In a servo's gear train this wheel takes the drive from one pinion and hands it to another, higher up on its own axis. Heights are in mm above the top of the wheel underneath it.

- Driving pinion: 12 teeth, module 0.3, 20°, shift +0.4, centre distance 9.0, teeth from 0 to 2.8. Reduction 4:1.
- Driven pinion, pressed into this wheel: 12 stub teeth, cut like the driving pinion's and turned down to 3.52 over the tips, from 5.7 to 6.9. Its lower end is the thrust face and must stand free.
- A fixed hood, 7.3 across and 0.3 off the axis, rises inside to 2.45. Above it a support narrows to a 4.2 boss that ends at 5.65.
- Another gear limits the radius to 5.55 from 2.85 upward. A wheel passes over the top at 7.25.

Stall torque is 76 mN m, in grease. Make 100,000 a year.

The teeth are needed low down and the pinion sits high up, with a fixed hood between them, so the wheel becomes a cup turned upside down.

A reduction of 4 gives 48 teeth, and the centre distance gives a shift of −0.4. The toothed rim is 1.8 mm thick and ends at 2.4, below the gear that limits the radius. Above it the cup is 10.2 mm outside and 8.6 mm inside. It clears the hood by about 0.4 mm and the neighbouring gear by 0.45 mm.

The tooth force is 76 / 7.2 = 10.5 N, about 65 MPa at the root, so brass will do. The cup is turned and bored from bar, its hub broached and the rim hobbed.

The hub is 1.1 mm thick on a 1.2 mm seat, which leaves the pinion 0.1 mm proud as the thrust face. Twelve keys in the bore enter between the stub teeth and carry the torque.

CAD program (CadQuery, mm):

```python
"""Second wheel. A cup, open below, that covers the fixed hood and carries its pinion above it.
z = 0 is the underside of the toothed rim, 0.6 above the top of the wheel underneath."""

from math import acos, cos, pi, radians, sin, tan
import cadquery as cq

STAGE_2 = dict(module=0.3, pinion=12, wheel=48, shift=-0.4, backlash=0.04)
PINION_SHIFT = 0.4


def pinion_of(stage):
    return dict(module=stage["module"], teeth=stage["pinion"], shift=PINION_SHIFT, backlash=0, pressure_angle=20)


def wheel_of(stage):
    return dict(module=stage["module"], teeth=stage["wheel"], shift=stage["shift"], backlash=stage["backlash"], pressure_angle=20)


def tip_d(gear):
    return gear["module"] * (gear["teeth"] + 2 + 2 * gear["shift"])


LEAD_IN = 0.15
THRUST = 0.1
SMALL_SEAT_D = 3.5
SMALL_SEAT_L = 1.2
SMALL_CORE_D = 3.2
KEY_LEAD_IN = 0.2
KEY_PLAY = 0.01
KEY_TIP = 0.8
WHEEL_2_FACE, CUP_D, CUP_BORE, CUP_H = 1.8, 10.2, 8.6, 6.3


def polar(r, angle):
    return r * cos(angle), r * sin(angle)


def tooth_angle(r, module, teeth, shift, backlash, pressure_angle):
    """Half the angle that one involute tooth spans at a radius."""
    alpha, pitch = radians(pressure_angle), module * teeth / 2
    roll = acos(min(pitch * cos(alpha) / r, 1))
    thickness = module * (pi / 2 + 2 * shift * tan(alpha)) - backlash
    return thickness / (2 * pitch) + tan(alpha) - alpha - tan(roll) + roll


def tooth_outline(sketch, module, teeth, shift, backlash, pressure_angle):
    """All teeth of a spur gear, the first on +X; their tips run just past the turned blank."""
    alpha, pitch = radians(pressure_angle), module * teeth / 2
    base, root = pitch * cos(alpha), pitch - module * (1.25 - shift)
    top, foot = pitch + module * (1 + shift) + 0.01, max(base, root + 0.3 * module)

    def half(r):
        return tooth_angle(r, module, teeth, shift, backlash, pressure_angle)

    radii = [foot + (top - foot) * (k / 4) ** 1.5 for k in range(5)]
    step = 2 * pi / teeth
    sketch = sketch.moveTo(*polar(foot, -half(foot)))
    for k in range(teeth):
        mid = k * step
        rising = [polar(r, mid - half(r)) for r in radii]
        falling = [polar(r, mid + half(r)) for r in reversed(radii)]
        sketch = (
            sketch.spline(rising[1:], includeCurrent=True)
            .threePointArc(polar(top, mid), falling[0])
            .spline(falling[1:], includeCurrent=True)
            .threePointArc(polar(root, mid + step / 2), polar(foot, mid + step - half(foot)))
        )
    return sketch.close()


def tooth_gaps(gear, z0, z1):
    """What the hob takes away between two heights."""
    blank = cq.Workplane("XY", origin=(0, 0, z0)).circle(tip_d(gear) / 2 + 1)
    return tooth_outline(blank, **gear).extrude(z1 - z0)


def bore_profile(d, z0, z1, lead=LEAD_IN):
    """A bore with a lead-in at each end, from the top down."""
    return [(d / 2 + lead, z1), (d / 2, z1 - lead), (d / 2, z0 + lead), (d / 2 + lead, z0)]


def toothed_bore(stage, core_d, seat_d, turn):
    """Corners of a broached bore whose keys enter between a pinion's stub teeth and carry the torque."""
    gear, core, seat, step = pinion_of(stage), core_d / 2, seat_d / 2, 2 * pi / stage["pinion"]
    foot, top = step / 2 - KEY_TIP * stage["module"] / core_d, tooth_angle(seat, **gear) + KEY_PLAY / seat
    groove = ((core, -foot), (seat, -top), (seat, 0), (seat, top), (core, foot))
    return [polar(r, radians(turn) + k * step + angle) for k in range(stage["pinion"]) for r, angle in groove]


HALF_TOOTH = 180 / STAGE_2["pinion"]
SMALL_BORE = toothed_bore(STAGE_2, SMALL_CORE_D, SMALL_SEAT_D, HALF_TOOTH)
SMALL_HUB_L = SMALL_SEAT_L - THRUST

tip, cup, ceiling = tip_d(wheel_of(STAGE_2)) / 2, CUP_D / 2, CUP_H - SMALL_HUB_L
profile = [(tip, 0), (tip, WHEEL_2_FACE), (cup, WHEEL_2_FACE), (cup, CUP_H - 0.3), (cup - 0.3, CUP_H),
           *bore_profile(SMALL_CORE_D, ceiling, CUP_H, KEY_LEAD_IN), (CUP_BORE / 2, ceiling), (CUP_BORE / 2, LEAD_IN), (CUP_BORE / 2 + LEAD_IN, 0)]

result = (
    cq.Workplane("XZ")
    .polyline(profile)
    .close()
    .revolve(360, (0, 0, 0), (0, 1, 0))
    .cut(tooth_gaps(wheel_of(STAGE_2), 0, WHEEL_2_FACE))
    .cut(cq.Workplane("XY").polyline(SMALL_BORE).close().extrude(CUP_H))
)
```
